- Closes the middle of a lathe gripper's front face, so that chips and coolant stay out of the wedge below.
- Datum: gripper axis and body front face, z = 0.
- Body: central cavity of 25.6 mm with three flats 9.5 mm from the axis, at 60, 180 and 300°, and behind each flat an M2.5 thread at radius 12.
- Three sliders at 0, 120 and 240° pass under the cover at z = −0.2. Open, their necks begin at radius 15.1.
- Each slider also has a pad that rises through z = 0 and comes in to radius 18.3.
- Jaws 14 mm wide, in line with the sliders, sweep over the cover at z = 2.3.
- No working load; wet with coolant, hit by chips, and removed at seal changes.
- 800 a year, without press tools.

Two radii fix the diameter. The cover must reach past 15.1 mm to hide the open sliders' necks and stay inside 18.3 mm to miss their pads. A disc of 33 mm, radius 16.5, leaves more than 1 mm on both sides.

It is 2 mm thick, which keeps 0.3 mm under the passing jaws. The screws lie between the jaws, but a proud head would stand only about 1 mm beside them and catch chips, so the three holes are countersunk to 5.6 mm and the heads sit below the surface.

Stainless 304 needs no paint in coolant. The outline and holes are cut by laser, which needs no tool of its own, and the countersinks follow in a jig. The front rim has a 0.2 mm chamfer.

CAD program (OpenSCAD, mm):

```openscad
// Centre cover.

$fn = 96;

JAWS = 3;
BETWEEN_JAWS = 180 / JAWS;
CLEARANCE = [[2.5, 2.9], [3, 3.4], [5, 5.5]];
COVER_D = 33;
COVER_T = 2;
COVER_CHAMFER = 0.2;
COVER_SCREW_R = 12;
COVER_M = 2.5;
COVER_SINK_D = 5.6;
eps = 0.01;

// 90 degree countersunk through hole, its head flush with z = 0
module countersunk_hole(d, sink_d, depth) {
    r = d / 2;
    sink_r = sink_d / 2;
    rotate_extrude()
        polygon([
            [0, -depth - eps],
            [r, -depth - eps],
            [r, r - sink_r],
            [sink_r + eps, eps],
            [0, eps]
        ]);
}

module cover() {
    difference() {
        rotate_extrude()
            polygon([
                [0, 0],
                [COVER_D / 2, 0],
                [COVER_D / 2, COVER_T - COVER_CHAMFER],
                [COVER_D / 2 - COVER_CHAMFER, COVER_T],
                [0, COVER_T]
            ]);
        for (i = [0 : JAWS - 1])
            rotate([0, 0, BETWEEN_JAWS + i * 360 / JAWS])
                translate([COVER_SCREW_R, 0, COVER_T])
                    countersunk_hole(lookup(COVER_M, CLEARANCE), COVER_SINK_D, COVER_T);
    }
}

cover();
```
